This is the main floor panel of a small indoor rover's tray. It carries the wheel brackets, circuit board and battery. 100 a year.

Datum: middle of the tray, x forward, mm.
- Walls 2 thick stand on its edge, outer faces through (123, ±30), (102, ±75), (60, ±75), (44, ±56), (−44, ±56), (−60, ±75), (−102, ±75). They need locating.
- At x = −102 it butts against another panel.
- Bracket bolts M6: (−55, ±40), (68, ±46), (88, ±46).
- Bracket tongues, 26 long in x, rise 2 mm above the floor's underside and set the wheels' direction within 1°: 4 thick at (−81, ±66), 6 thick at (78, ±65). They must come out for repair.
- Board screws M3: (±46, ±31).
- Two 1.4 mm leads at each (−81, ±18).
- Switch body 12.7 × 6.9 at (36, 22), worked from below.
- Battery straps 3.6 × 1.2 at (−60, ±26).
- Each rear wheel pushes up with 6 N, 101 from the centreline.

Nearly every requirement is a position in one plane, so I rout the panel from 2 mm rigid PVC in one setting. The holes then agree with each other, and the walls can be solvent-cemented on.

A rebate 1 mm deep and 2.1 wide runs round the outline. It locates the 2 mm walls with 0.1 of play and leaves 1 mm of floor under them. The butt edge at the rear stays full thickness between the walls.

The tongue slots matter most. They are 0.3 wider than the tongues, so a 26 mm tongue of full thickness can turn by 0.3/26, or 0.7°, and still pulls out dry. But 6 mm sheet may run nearly 0.3 thin, and such a tongue can turn by 0.6/26, or 1.3°, which misses the 1° limit. So the bracket sheet must be measured before it is cut, and none used under 3.85 or 5.85 mm: that keeps the play to 0.45 and the turn to 1°. The slots are 28 long, which puts the cutter's 1 mm corner radii beyond the tongue's ends. The tongues end flush with the floor's top.

Bolt holes are 6.6 and only clamp. Board holes are 3.4, lead holes 5. The switch window is 15 × 9, about 1 mm clear all round the body. The strap slots are 5.6 × 2.2.

The model, in CadQuery:

```python
"""Floor."""

import cadquery as cq

SHEET = 2
REBATE = 1  # deep, round the floor's edge: the walls stand in it
FIT = 0.1  # play of the walls in their rebate
END = (123, 30)  # corners of one quarter of the outline, from the nose round to the waist
LOBE_END = (102, 75)
LOBE_START = (60, 75)
WAIST = (44, 56)
SEAM_X = -LOBE_END[0]  # the floor's rear tip is a panel of its own
WIRE_Y, WIRE_HOLE = 18, 5
WINDOW_L, WINDOW_W, WINDOW_R = 15, 9, 2  # in the floor, round the power switch
M3_CLEAR, M6_CLEAR = 3.4, 6.6
REAR_X = -81
TENON_L = 26
MORTISE_R = 1
FLOOR_PLAY = 0.3  # the floor's mortises are dry, and take tenons of any sheet to ISO 11833-1
UPRIGHT_Y = 64
UPRIGHT_T = 4
MOTOR_BOLT_PITCH, MOTOR_BOLT_Y = 52, 40  # a 10 mm socket clears the brackets and the walls
ARM_Y, ARM_T, ARM_BACK_X = 62, 6, 58  # inner face, thickness, rear end
IDLER_FOOT_L = 40
IDLER_BOLT_PITCH, IDLER_BOLT_Y = 20, 46
BOARD_HOLE_AT = (46, 31)
SWITCH_AT = (36, 22)
PACK_X = -89
PACK_W = 56
STRAP_Y = 26
STRAP_W = 3.6
STRAP_SLOT = 2.2
IDLER_FOOT_X = ARM_BACK_X + IDLER_FOOT_L / 2
HALF = [END, LOBE_END, LOBE_START, WAIST, *[(-x, y) for x, y in (WAIST, LOBE_START, LOBE_END, END)]]
OUTLINE = HALF + [(-x, -y) for x, y in HALF]
SIDES = (1, -1)  # left, right
MOTOR_BOLTS = [(REAR_X + k * MOTOR_BOLT_PITCH / 2, side * MOTOR_BOLT_Y) for side in SIDES for k in (-1, 1)]
IDLER_BOLTS = [(IDLER_FOOT_X + k * IDLER_BOLT_PITCH / 2, side * IDLER_BOLT_Y) for side in SIDES for k in (-1, 1)]
STRAP_SLOTS = [(PACK_X + k * (PACK_W + STRAP_SLOT) / 2, side * STRAP_Y) for side in SIDES for k in (-1, 1)]


def four(at):
    """A place and its three mirror images."""
    return [(i * at[0], j * at[1]) for i in (1, -1) for j in (1, -1)]


def windows(places, length, width, radius):
    """Cutters with round corners, through the sheet."""
    return cq.Workplane().pushPoints(places).rect(length, width).extrude(SHEET).edges("|Z").fillet(radius)


def mortises(places, length, width):
    """For tenons of that length along x; the cutter's round corners lie beyond it."""
    return windows(places, length + 2 * MORTISE_R, width, MORTISE_R)


def floor_step():
    """What stands inside the walls' rebate."""
    return (
        cq.Workplane(origin=(0, 0, SHEET - REBATE))
        .polyline(OUTLINE)
        .close()
        .offset2D(-SHEET - FIT, "intersection")
        .extrude(REBATE)
    )


rebate = (
    cq.Workplane(origin=(0, 0, SHEET - REBATE))
    .polyline(OUTLINE)
    .close()
    .extrude(REBATE)
    .cut(floor_step())
)

# across the floor, so the length lies along y
strap_slots = windows(STRAP_SLOTS, STRAP_SLOT, STRAP_W + 2 * MORTISE_R, MORTISE_R)
upright_mortises = mortises(
    [(REAR_X, side * (UPRIGHT_Y + UPRIGHT_T / 2)) for side in SIDES], TENON_L, UPRIGHT_T + FLOOR_PLAY
)
arm_mortises = mortises(
    [(IDLER_FOOT_X, side * (ARM_Y + ARM_T / 2)) for side in SIDES], TENON_L, ARM_T + FLOOR_PLAY
)

floor = (
    cq.Workplane()
    .polyline([(x, y) for x, y in OUTLINE if x >= SEAM_X])
    .close()
    .extrude(SHEET)
    .cut(rebate)
    .pushPoints(MOTOR_BOLTS + IDLER_BOLTS)
    .circle(M6_CLEAR / 2)
    .cutBlind(SHEET)
    .pushPoints([(REAR_X, side * WIRE_Y) for side in SIDES])
    .circle(WIRE_HOLE / 2)
    .cutBlind(SHEET)
    .pushPoints(four(BOARD_HOLE_AT))
    .circle(M3_CLEAR / 2)
    .cutBlind(SHEET)
    .cut(strap_slots)
    .cut(windows([SWITCH_AT], WINDOW_L, WINDOW_W, WINDOW_R))
    .cut(upright_mortises)
    .cut(arm_mortises)
)

result = floor
```
